This plate fronts a plug-in fan module, closing its bay in a switch's rear panel. 4,000 a year.

Datum: bay centreline (x), bay floor (height), panel's outer face (depth), on which the plate's back lands. Millimetres.

- Bay mouth 59.4 x 41. Identical modules sit at 70 pitch.
- Fan: 40 square, centre 20.5 high, outlet on the plate's back. Countersunk 5 mm screws, heads 6.4, at x −16, height 4.5 and x 16, height 36.5.
- Captive screws at x −34.25, height 10.5 and x 34.25, height 33.5. Tails 4.7, flared to 5.5 at the back; seats 6.2.
- Tray: floor top 1.0 high, starting 2 deep, flat from x 20.5 to 27.5 each side. Collars 3.6, flared to 4.2, at x ±24, 7.7 deep. Flanges hold the plate's back along x ±24, above height 16, by three projection welds each.
- Either screw may be pulled outward with 30 N.
- Free airflow; no opening wider than 5.

The plate must pass air, stop fingers and carry the pull of two screws. I stamp it from 0.8 mm galvanised steel DX51D in a progressive die, since 50 vents a piece are too many to punch singly, and powder coat its front once the tray is welded on, since powder on either face would block the welding current.

- **Vents:** hexagons 4.2 mm across flats at 5 mm pitch leave even 0.8 mm webs and 70% open area.
- **Ears:** faces 60 mm wide at 70 mm pitch leave 10 mm between them. One low and one high ear share that gap, with 1 mm between neighbours in height.
- **Feet:** two tabs fold back onto the tray's floor, with holes for its collars. Behind the bend they narrow from 9 to 7 mm, to stay on the flat. Round-ended 1 mm reliefs beside them clear the lower fan screw's countersink.
- **Strength:** 30 N x 10.25 mm over the high ear's 19 mm gives 152 MPa, against a yield of about 220. The low ear is backed by the flange only above height 16, so it needs a test.

The fan screws' countersinks are 0.55 mm deep and leave a 0.25 mm land.

The part in CadQuery (millimetres):

```python
"""Faceplate. Front face on z = 0; the feet are folded back toward -z, and lie on top of the tray's floor."""

from math import cos, radians, sin
import cadquery as cq

FAN = 40
FAN_PITCH = 32
FAN_LIFT = 0.5  # over the tray's underside, on which the module slides
FAN_Z = FAN_LIFT + FAN / 2
FAN_SCREW_HEAD = 6.4
FAN_SCREWS = [(s * FAN_PITCH / 2, FAN_Z + s * FAN_PITCH / 2) for s in (-1, 1)]
FACE_T, FACE_W, FACE_TOP, FACE_CORNER, EAR_ROOT_R = 0.8, 60, 41.5, 1, 0.6
EARS_W, EAR_LOW, EAR_STEP, EAR_GAP = 77.5, 3, 22, 1
LOW_EAR_TOP, HIGH_EAR_BOTTOM = EAR_STEP - EAR_GAP / 2, EAR_STEP + EAR_GAP / 2
VENT_AF, VENT_PITCH, VENT_COLUMNS = 4.2, 5, (4, 5, 6, 7, 6, 7, 6, 5, 4)
VENT_XS = [(i - len(VENT_COLUMNS) // 2) * VENT_PITCH * cos(radians(30)) for i in range(len(VENT_COLUMNS))]
FAN_SCREW_HOLE = 5.3
FOOT_IN, FOOT_OUT, FOOT_R = 20.5, 29.5, 0.8
RELIEF_W = 1  # narrow and round-ended, to clear the countersink
FOOT_HEEL, FOOT_L = 2.4, 14
TRAY_T = 1
TRAY_R = 1
TRAY_W = 59
FLOOR_EDGE = TRAY_W / 2 - TRAY_R - TRAY_T
LAP_X = (FOOT_IN + FLOOR_EDGE) / 2
COLLAR_HOLE = 3.6
COLLAR_FLARE = 0.3
COLLARS = [(s * LAP_X, 8.5) for s in (-1, 1)]
KNOB_SPAN, KNOB_RISE = 68.5, 23
KNOBS = [(s * KNOB_SPAN / 2, EAR_STEP + s * KNOB_RISE / 2) for s in (-1, 1)]
FERRULE_HOLE = 4.7
FLARE = 0.4

half, ear, bend = FACE_W / 2, EARS_W / 2, TRAY_T + FOOT_R + FACE_T
vents = [
    (x, FAN_Z + (i - (count - 1) / 2) * VENT_PITCH)
    for x, count in zip(VENT_XS, VENT_COLUMNS)
    for i in range(count)
]
vent_r = VENT_AF / 2 / cos(radians(30))
vent = cq.Wire.makePolygon(
    [cq.Vector(vent_r * cos(radians(a)), vent_r * sin(radians(a)), 0) for a in range(0, 360, 60)],
    close=True,
)

plate = (
    cq.Workplane("XY")
    .polyline([
        (-ear, EAR_LOW), (-FOOT_OUT, EAR_LOW), (-FOOT_OUT, bend), (FOOT_OUT, bend), (FOOT_OUT, EAR_LOW),
        (half, EAR_LOW), (half, HIGH_EAR_BOTTOM), (ear, HIGH_EAR_BOTTOM), (ear, FACE_TOP), (-half, FACE_TOP),
        (-half, LOW_EAR_TOP), (-ear, LOW_EAR_TOP),
    ])
    .close()
    .extrude(-FACE_T)
)
plate = (
    plate.edges("|Z")
    .filter(lambda e: abs(e.Center().x) > half + 1 or e.Center().y > EAR_STEP + EAR_GAP)
    .fillet(FACE_CORNER)
)
plate = (
    plate.edges("|Z")
    .filter(lambda e: abs(e.Center().x) < half + 1 and abs(e.Center().y - EAR_STEP) < EAR_GAP)
    .fillet(EAR_ROOT_R)
)
plate = plate.union(
    cq.Workplane("XY", origin=(0, FAN_LIFT, -FACE_T))
    .box(2 * (FOOT_IN - RELIEF_W), bend, FACE_T, centered=(True, False, False))
)
plate = (
    plate.copyWorkplane(cq.Workplane("XY"))
    .pushPoints([(s * (FOOT_IN - RELIEF_W / 2), 0) for s in (-1, 1)])
    .slot2D(2 * EAR_LOW, RELIEF_W, 90)
    .cutBlind(-FACE_T)
)
plate = (
    plate.copyWorkplane(cq.Workplane("XY"))
    .pushPoints(vents)
    .eachpoint(lambda loc: vent.moved(loc), True)
    .cutBlind(-FACE_T)
)

# Feet, narrowed behind the bend to the flat of the tray's floor
foot = (
    cq.Workplane("YZ", origin=(FOOT_IN, 0, 0))
    .moveTo(EAR_LOW, 0)
    .lineTo(bend, 0)
    .tangentArcPoint((TRAY_T, -FACE_T - FOOT_R), relative=False)
    .lineTo(TRAY_T, -FOOT_L)
    .lineTo(TRAY_T + FACE_T, -FOOT_L)
    .lineTo(TRAY_T + FACE_T, -FACE_T - FOOT_R)
    .tangentArcPoint((bend, -FACE_T), relative=False)
    .lineTo(EAR_LOW, -FACE_T)
    .close()
    .extrude(FOOT_OUT - FOOT_IN)
)
plate = plate.union(foot).union(foot.mirror("YZ", (0, 0, 0)))
plate = plate.cut(
    cq.Workplane("XY", origin=(0, 0, -FOOT_HEEL - FOOT_L))
    .pushPoints([(s * FOOT_OUT, 0) for s in (-1, 1)])
    .box(2 * (FOOT_OUT - FLOOR_EDGE), bend * 2, FOOT_L, centered=(True, True, False))
)

plate = (
    plate.copyWorkplane(cq.Workplane("ZX", origin=(0, TRAY_T + FACE_T, 0)))
    .pushPoints([(-depth, x) for x, depth in COLLARS])
    .cskHole(COLLAR_HOLE, COLLAR_HOLE + 2 * COLLAR_FLARE, 90, FACE_T)
)
plate = (
    plate.copyWorkplane(cq.Workplane("XY"))
    .pushPoints(FAN_SCREWS)
    .cskHole(FAN_SCREW_HOLE, FAN_SCREW_HEAD, 90, FACE_T)
)
plate = (
    plate.copyWorkplane(cq.Workplane("YX", origin=(0, 0, -FACE_T)))
    .pushPoints([(y, x) for x, y in KNOBS])
    .cskHole(FERRULE_HOLE, FERRULE_HOLE + 2 * FLARE, 90, FACE_T)
)

result = plate
```
